At each knee of a toy robot, a visible pin joins the inner side of the thigh to a lug of the boot, which swings on it by 17° each way, 1.2 times a second. Depths count from the thigh's outer face. A recess there is 10.7 mm across and 1.5 mm deep, and a bore runs on to 6.9 mm, widening from 4.06 to 4.17 mm. The boot's lug lies between 7.2 and 9.3 mm, with a 4.1 mm bore. A leg link moves past at 9.8 mm and must not be touched. The pin is fixed in the thigh and shares a 90 N pull with a second pin, so it takes 45 N. Two per robot make 200,000 a year.

The 45 N acts in the middle of the lug, 1.35 mm beyond the thigh's support. On a shank of 3.86 mm that bends the plastic with about 11 MPa, so moulded ABS is strong enough and can be glued into an ABS thigh. The glue must fill the bore to its inner end, where it is up to 0.16 mm thick, or the shank bends over a longer lever.

The head, 10.6 × 1.5 mm, fills the recess flush. The shank starts at 4 mm and tapers by 0.6° a side, which frees it from the mould and leaves the lug 0.25 to 0.3 mm of play. It ends at 9.5 mm, just through the lug and 0.3 mm short of the moving link.

A well 2 mm wide runs 6.5 mm deep from the head. It leaves walls of about 1 mm where a solid 4 mm shank could pull a sink into the visible face, and it stops before the loaded section.

The gate is at the tip, in a dimple 0.8 mm deep, so its stub can't reach the link.

The part in CadQuery (millimetres):

```python
"""Inner knee pin. The thigh's outer face is z = 0, and depths run toward -z."""

import math
import cadquery as cq

PIN_DRAFT = 0.6  # bores, pegs and deep pockets
KNEE_EAR = ((0, 9.7), (10.5, 9.5), (16.8, 7))  # the thigh round the knee: distance from the leg's middle plane, radius; the last is its outer face
KNEE_PIN_D = 4
KNEE_HEAD_D = 10.6
KNEE_HEAD_T = 1.5
KNEE_WELL_D = 4.4
KNEE_LUG = (7.5, 9.6)  # the faces of the boot's lug, from the same middle plane
KNEE_PIN_L, KNEE_DIMPLE = KNEE_EAR[-1][0] - KNEE_LUG[0] + 0.2, (2.2, 0.8)  # the gate is sunk in a dimple of its tip, so wide and deep


def slope(degrees):
    return math.tan(math.radians(degrees))


def post(start, end, d, draft):
    """A round bar along Z from start to end that leans in by draft."""
    long = abs(end - start)
    return cq.Workplane(
        obj=cq.Solid.makeCone(
            d / 2,
            d / 2 - long * slope(draft),
            long,
            pnt=cq.Vector(0, 0, start),
            dir=cq.Vector(0, 0, end - start),
        )
    )


well = True

head = cq.Workplane("XY").circle(KNEE_HEAD_D / 2).extrude(-KNEE_HEAD_T)
pin = post(0, -KNEE_PIN_L, KNEE_PIN_D, PIN_DRAFT).faces("<Z").edges().chamfer(0.4)
pin = head.union(pin)
pin = pin.cut(post(-KNEE_PIN_L, KNEE_DIMPLE[1] - KNEE_PIN_L, KNEE_DIMPLE[0], 25))
if well:
    pin = pin.cut(post(0, -0.8, KNEE_WELL_D, 45))
    pin = pin.cut(post(0, 3 - KNEE_PIN_L, KNEE_PIN_D / 2, PIN_DRAFT))

result = pin
```
